- One sits at each end of a servo motor's rotor: 6,000 a year.
- It closes the ends of the magnet rows and gives the balancer somewhere to add weight.
- Shaft seat: 48.05 mm, pressed.
- Rotor core: 90 mm across, with ten 8 mm holes on a 36 mm radius. Magnets on it reach 97 mm, a glass wrap 98 mm. North and south poles alternate round the rim.
- At the drive end the plate fills the 5 mm between core and shaft shoulder, and sets the core's position.
- The stator's bore is 100 mm. Rotor 9 kg, up to 3000 rpm.

The plate covers the ends of magnets of opposite polarity, so ordinary steel would lead flux from pole to pole. Stainless 304 hardly does, and is strong enough for a press fit.

It is a flat disc, so I laser-cut it from 5 mm sheet, which matches the gap to the shoulder. Only the bore needs a lathe: 48 H7, with a 0.5 mm lead-in on one side.

The outside is 96 mm. That covers 3 of the magnets' 3.5 mm and stays 1 mm inside the wrap and 2 mm clear of the stator, measured radially.

Ten 6 mm holes line up with those in the core. A steel plug as long as the plate is thick weighs 1.1 g, and at 36 mm radius corrects 40 g mm.

The model, in build123d:

```python
"""Balance plate."""

from math import cos, radians, sin
from build123d import *

LEAD = 0.5                 # lead-in chamfers
POLES = 10
CORE_BORE = 48
CORE_HOLE_R = 36
BALANCE_D, BALANCE_T, BALANCE_HOLE = 96, 5, 6


def polar(r, degrees):
    return r * cos(radians(degrees)), r * sin(radians(degrees))


def circle_of(r, count, start=0):
    return [polar(r, start + k * 360 / count) for k in range(count)]


def half_section(points):
    """A turned profile of (radius, z) corners, to revolve about z."""
    with BuildSketch(Plane.XZ) as section:
        with BuildLine():
            Polyline(*points, close=True)
        make_face()
    return section.sketch


CORE_HOLES = circle_of(CORE_HOLE_R, POLES)
BALANCE_BORE = [(CORE_BORE / 2 + LEAD, 0), (CORE_BORE / 2, -LEAD), (CORE_BORE / 2, -BALANCE_T)]

with BuildPart() as plate:
    revolve(half_section([(BALANCE_D / 2, 0), *BALANCE_BORE, (BALANCE_D / 2, -BALANCE_T)]), Axis.Z)
    with Locations(*CORE_HOLES):   # for balancing weights
        Hole(BALANCE_HOLE / 2)

result = plate.part
```
